Please design the cross member that ties a rail cart's two main beams together beside the battery. Two go in each cart, 80 a year. Datum: the middle of its face toward the battery.

- It spans 1,360 between two upright plates.
- The battery tray, 500 kg shared by two members, hangs from a surface 165 above, on M12 bolts 107 to each side and 52 out from the face.
- A mounting plate up to 420 wide needs a ledge 155 below, starting 25 out. It brings up to 6 kN.
- Deck girders sink to 20 above the datum, between 622 and 648 to each side. Keep 15 clear.
- A hose rail (356 to 396 out) and a cable tray (402 to 488 out) pass through on each side. Undersides 123 below, height 50.
- Cable clips take M5 screws 250 to each side, 36.5 below.
- Stay between 170 below and 185 above.

A channel gives both ledges in one piece: 10 mm S235, laser cut and bent to 330 high with 80 mm flanges turned away from the battery. The upper flange takes the tray's bolts in 13.5 holes, and the lower one laps the mounting plate by 55.

Battery and mounting plate hardly load it. Their 8.5 kN in the middle of 1,360 is 2.9 kN m, about 7 MPa. The depth comes from the two ledges.

The girders would hit the upper corners, so the top half is cut away from 590 outward. That leaves 20 under each girder and 32 beside it, with a 20 radius where the cut turns. The lower 165 mm remains for the weld at each end.

One opening a side, 138 x 56, passes both tray and rail, which lie on its lower edge. The M5 threads go straight into the 10 mm back. Toes that a hand meets are broken by 0.5.

CAD program (FreeCAD, mm):

```python
"""Battery beam. The threads for the release cable's clips are used in the far one only."""

import FreeCAD as App
import Part
from FreeCAD import Vector

GAUGE = 1600  # between the rail heads
RAIL_HEAD = 68
RAIL_X = (GAUGE + RAIL_HEAD) / 2
DECK_W = 2000
SIDE_X = DECK_W / 2 - 12
BEAM_HALF = SIDE_X - RAIL_X
INNER_X = RAIL_X - BEAM_HALF
CROSS_H, CROSS_FLANGE, CROSS_T, CROSS_R, CROSS_Z = 330, 80, 10, 12, 354
BATTERY_BAY = 600
SEAT_Z = CROSS_Z - CROSS_H / 2 + CROSS_T
PUMP_SEAT_T = 10
TRAY_Z = 231
WAY_X, WAY_W, WAY_H = 420, 138, 56  # the cross beams' slot for a cable tray and a hose rail
COPE_X, COPE_R = 590, 20  # the battery beams' upper corners make way for the deck's girders
PACK_PORT = (22, 100)
PUMP_Z = SEAT_Z + PUMP_SEAT_T
PORT_Z = PUMP_Z + PACK_PORT[1]
SERVICE_PORTS = (-20, 20)
P_CLIP_X = 250
P_CLIP_ARM = 11.5
CELL_L = 212
CELL_GAP = 2
TUB_BOLT_X = (CELL_L + CELL_GAP) / 2
TUB_BOLT_Y = BATTERY_BAY + 52
CLEAR = {3: 3.4, 4: 4.5, 5: 5.5, 6: 6.6, 8: 9, 10: 11, 12: 13.5, 16: 17.5}  # clearance holes
EDGE_BREAK = 0.5  # cut edges that a hand meets are ground back at 45 degrees before painting
SIDES = (-1, 1)


def rounded_box(x, y, w, h, r, depth):
    """A block w by h around (x, y), up from z = 0, with its upright edges rounded."""
    box = Part.makeBox(w, h, depth, Vector(x - w / 2, y - h / 2, 0))
    return box.makeFillet(r, [e for e in box.Edges if abs(e.CenterOfMass.z - depth / 2) < 0.01])


TUB_BOLT_HOLES = [(s * TUB_BOLT_X, TUB_BOLT_Y - BATTERY_BAY) for s in SIDES]  # across, and out from the beam's back
RELEASE_Z = PORT_Z + SERVICE_PORTS[1]
P_CLIP_TAPS = [(s * P_CLIP_X, RELEASE_Z - P_CLIP_ARM - CROSS_Z) for s in SIDES]


def channel():
    """A bent cross beam: its back on z = 0, y up."""
    outer, inner = CROSS_H / 2, CROSS_H / 2 - CROSS_T
    section = [
        (-outer, 0), (outer, 0), (outer, CROSS_FLANGE), (inner, CROSS_FLANGE),
        (inner, CROSS_T), (-inner, CROSS_T), (-inner, CROSS_FLANGE), (-outer, CROSS_FLANGE),
    ]
    points = [Vector(-INNER_X, y, z) for y, z in section]
    beam = Part.Face(Part.makePolygon(points + points[:1])).extrude(Vector(2 * INNER_X, 0, 0))

    def long_edges(z):
        return [e for e in beam.Edges if e.BoundBox.XLength > INNER_X and abs(e.CenterOfMass.z - z) < 0.01]

    beam = beam.makeFillet(CROSS_R + CROSS_T, long_edges(0))
    beam = beam.makeFillet(CROSS_R, long_edges(CROSS_T))
    beam = beam.makeChamfer(EDGE_BREAK, long_edges(CROSS_FLANGE))
    way_y = TRAY_Z + WAY_H / 2 - CROSS_Z
    return beam.cut([rounded_box(s * WAY_X, way_y, WAY_W, WAY_H, 5, CROSS_T) for s in SIDES])


def drilled_beam(holes):
    return channel().cut(holes)


plain = drilled_beam([Part.makeCylinder(5 / 2, CROSS_T, Vector(x, y, 0)) for x, y in P_CLIP_TAPS])
part = plain.cut([
    Part.makeCylinder(CLEAR[12] / 2, CROSS_T, Vector(x, CROSS_H / 2, z), Vector(0, -1, 0))
    for x, z in TUB_BOLT_HOLES
])
part = part.cut([
    rounded_box(s * INNER_X, CROSS_H / 2, 2 * (INNER_X - COPE_X), CROSS_H, COPE_R, CROSS_FLANGE)
    for s in SIDES
])

result = part.removeSplitter()
Part.show(result)
```
